Each lamp of an underwater vehicle sits in a sealed metal pod behind a round glass window. A front ring has to hold the window on the pod and let the light out. Distances run back from the window's outer face.

- Window: 28 mm across, 3 mm thick. It rests on the pod's rim, with an O-ring behind it that must be squeezed.
- Pod: outside thread M30 x 1 from 4.2 to 10.5 mm; a shoulder, 32 mm across, at 13 mm.
- The reflector's mouth behind the window is 19.8 mm wide.
- The closed pod slides into a 34.6 mm bore.
- Water at up to 1 MPa, fresh and salt, presses the window toward the pod.
- The ring must come off for repair.
- 80 a year.

Water pressure pushes the glass on to the pod, so the ring only has to squeeze the O-ring and keep the window in place. It is turned from 6061 and anodised against salt water.

The outside is 34 mm, which passes the bore with 0.3 mm to spare all round and leaves 2 mm of wall over the M30 thread. The window has 0.45 mm of play all round in a 28.9 mm bore. The 20 mm aperture just clears the reflector's mouth, and the lip still covers 4 mm of the glass all round. Its front edge is bevelled by 1 mm.

The ring ends 12.5 mm behind the window's face, 0.5 mm short of the pod's shoulder, so it tightens on the glass and not on the shoulder. The front has a raised ring, 27 mm across and 1 mm high, with four lugs 12 mm wide, milled after turning.

CAD program (OpenSCAD, mm):

```openscad
/*
Lamp bezel. A raised ring with four lugs.

z runs back toward the pod; the window's outer face lies at z = 1.5.
*/

$fn = 128;
eps = 0.01;

LEAD_IN = 0.5;
BEZEL_D = 34;
BEZEL_L = 14;
BEZEL_LIP = 1.5;
// the lamp bezel's ring and its four lugs
CROWN_D = 27;
CROWN_H = 1;
LUG_W = 12;
LUG_R = 1.6;
LAMP_APERTURE_D = 20;
GLASS_T = 3;
POD_THREAD = 30;
POD_PITCH = 1;
GLASS_BACK = BEZEL_LIP + GLASS_T;

BEZEL_BORE = POD_THREAD - 1.1 * POD_PITCH;
BEZEL_THREAD_Z = GLASS_BACK + 0.6;

// Screws on a pod over its window; rim is its outside, as (r, z) from the front.
module bezel(front, aperture, rim) {
    rotate_extrude()
        polygon(concat(
            [[aperture / 2 + 1, front]],
            rim,
            [
                [BEZEL_D / 2, BEZEL_L],
                [POD_THREAD / 2, BEZEL_L],
                [POD_THREAD / 2, BEZEL_THREAD_Z],
                [BEZEL_BORE / 2, BEZEL_THREAD_Z],
                [BEZEL_BORE / 2, BEZEL_LIP],
                [aperture / 2, BEZEL_LIP],
                [aperture / 2, front + 1]
            ]
        ));
}

LAMP_RIM = [
    [BEZEL_D / 2 - LEAD_IN, -CROWN_H],
    [BEZEL_D / 2, LEAD_IN - CROWN_H]
];

module crown_gaps() {
    offset(r = LUG_R) offset(delta = -LUG_R)
        difference() {
            circle(r = BEZEL_D / 2 + 4);
            circle(d = CROWN_D);
            for (a = [0, 90])
                rotate(a) square([2 * BEZEL_D, LUG_W], center = true);
        }
}

difference() {
    bezel(-CROWN_H, LAMP_APERTURE_D, LAMP_RIM);
    translate([0, 0, -CROWN_H - eps])
        linear_extrude(height = CROWN_H + eps)
            crown_gaps();
}
```
